- Closes the joint between a cabinet's floor and the removable plate through which its cables enter, against dust and draught from the cable trench below.
- Datum: the middle of the floor's opening, which is 170 × 64 mm with 5 mm corners.
- The plate above is 220 × 104 mm, with the same corners.
- Six M5 studs pass through the joint, at x = 0 and ±98, y = ±42. Each has a collar 1 mm high at its foot, and on that lies a washer 10 mm in diameter. These washers hold the plate 2 mm above the floor, whatever the torque on the nuts.
- The seal must stay under pressure at that gap, and must not get under the washers.
- Indoors, up to 40 °C. The plate may be taken off and refitted by the installer.
- 1,200 a year.

The gap is fixed at 2 mm by washers, so the seal's free thickness sets its squeeze. I take 3 mm closed-cell EPDM foam: it is pressed by a third, and springs back when the plate is lifted.

The outline follows the plate, 220 × 104, and the window follows the floor's opening, 170 × 64. That makes a band 20 mm wide at front and rear and 25 mm at the ends.

The six stud holes are 11 mm, not stud size, because the 10 mm washers must lie on the studs' collars and not on foam. Each has 0.5 mm all round. At front and rear 4.5 mm of foam remains on both sides of a hole, so the band isn't broken.

A steel-rule die cuts outline, window and holes in one stroke. Such a die is cheap enough for 1,200 a year.

The model, in build123d:

```python
"""Gland gasket."""

from build123d import *

GLAND_OPENING = (170, 64)
GLAND_PLATE = (220, 104)
GLAND_STUDS = (196, 84)
GLAND_POINTS = [(i * GLAND_STUDS[0] / 2, j * GLAND_STUDS[1] / 2) for i in (-1, 0, 1) for j in (-1, 1)]
GLAND_GASKET_T, GLAND_HOLE, GLAND_R = 3, 11, 5
CUT = Mode.SUBTRACT

with BuildPart() as gasket:
    with BuildSketch():
        RectangleRounded(*GLAND_PLATE, GLAND_R)
        RectangleRounded(*GLAND_OPENING, GLAND_R, mode=CUT)
        with Locations(*GLAND_POINTS):
            Circle(GLAND_HOLE / 2, mode=CUT)
    extrude(amount=GLAND_GASKET_T)

result = gasket.part
```
